A motion platform's table is carried by three flat trusses. At each end of a truss, a sloping member links the short lower beam to the long upper one.
- Datum: the truss's middle, at the upper beam's underside.
- The lower beam's centreline lies 180 mm below the datum and ends 214 mm from the middle. The new member starts there and rises outward at 40° to the upper beam's underside.
- Both beams are 50 mm square aluminium tube with 3 mm walls.
- A flat gusset lies across the side of the lower beam and of this member, so these sides must be flush.
- Axial load up to 6.5 kN, push or pull, when a leg hits its end stop.
- The table moves, so weight counts.
- 60 a year, for indoor use.

The same 50 × 50 × 3 mm tube as the beams makes the sides flush for the gusset and adds no stock size. Its 551 mm² carry 6.5 kN at 12 MPa, far below what 6061-T6 bears even beside a weld, so strength leaves room and stiffness is welcome.

Along its centreline the strut measures 180 / sin 40° = 280 mm. At the lower end it is cut 20° off square, half of the 40° turn, so that its walls meet those of a lower beam cut alike. At the upper end it is cut 50° off square and lies flat against the beam's underside.

Two saw cuts are all the machining. The piece is symmetrical about the truss's plane, so turned half round about the vertical it fits the left and the right of every truss.

CAD program (FreeCAD, mm):

```python
"""Strut. The origin is on its centreline at the lower beam's end; x runs up along the strut, and z across the truss.

FRAME_Z (the upper beam's top) and LOW_CHORD_Z (the lower beam's centreline) are heights above the table's leg joints.
"""

import FreeCAD as App
import Part
from FreeCAD import Vector
from math import radians, sin, tan

TUBE_WALL = 3
TUBE_R = 4
CHORD = 50
FRAME_Z = 160
LOW_CHORD_Z = -70
STRUT_ANGLE = 40
STRUT_L = (FRAME_Z - CHORD - LOW_CHORD_Z) / sin(radians(STRUT_ANGLE))
CHORD_TUBE = (CHORD, CHORD)
STRUT = (CHORD_TUBE, (0, STRUT_ANGLE / 2, 0), (STRUT_L, STRUT_ANGLE - 90, 0))


def rounded_rectangle(width, height, radius):
    """A face in XY, centred on the origin."""
    x, y = width / 2 - radius, height / 2 - radius
    centres = [(x, y), (-x, y), (-x, -y), (x, -y)]
    arcs = [
        Part.makeCircle(radius, Vector(cx, cy, 0), Vector(0, 0, 1), 90 * i, 90 * (i + 1))
        for i, (cx, cy) in enumerate(centres)
    ]
    edges = []
    for arc, following in zip(arcs, arcs[1:] + arcs[:1]):
        edges += [arc, Part.makeLine(arc.Vertexes[-1].Point, following.Vertexes[0].Point)]
    return Part.Face(Part.Wire(edges))


def box_section(width, height):
    """Section of a drawn tube that runs along x."""
    outer = rounded_rectangle(width, height, TUBE_R)
    inner = rounded_rectangle(width - 2 * TUBE_WALL, height - 2 * TUBE_WALL, TUBE_R - TUBE_WALL)
    # x to y, y to z, and z to x
    to_yz = App.Placement(Vector(0, 0, 0), App.Rotation(Vector(1, 1, 1), 120))
    return outer.cut(inner).transformed(to_yz.toMatrix())


def saw_cut(x, mitre=0, bevel=0):
    """The placement of a cut through a tube along x, with its z facing +x."""
    normal = Vector(1, -tan(radians(mitre)), -tan(radians(bevel)))
    return App.Placement(Vector(x, 0, 0), App.Rotation(Vector(0, 0, 1), normal))


def sawn_tube(section, start, end):
    """A tube along x between two cuts (x, mitre, bevel)."""
    profile = box_section(*section).translated(Vector(start[0] - 2 * CHORD, 0, 0))
    tube = profile.extrude(Vector(end[0] - start[0] + 4 * CHORD, 0, 0))
    size = 8 * CHORD
    below = Part.makeBox(size, size, size, Vector(-size / 2, -size / 2, -size))
    above = Part.makeBox(size, size, size, Vector(-size / 2, -size / 2, 0))
    tube = tube.cut(below.transformed(saw_cut(*start).toMatrix()))
    return tube.cut(above.transformed(saw_cut(*end).toMatrix()))


def make_strut():
    return sawn_tube(*STRUT)


result = make_strut()
Part.show(result)
```
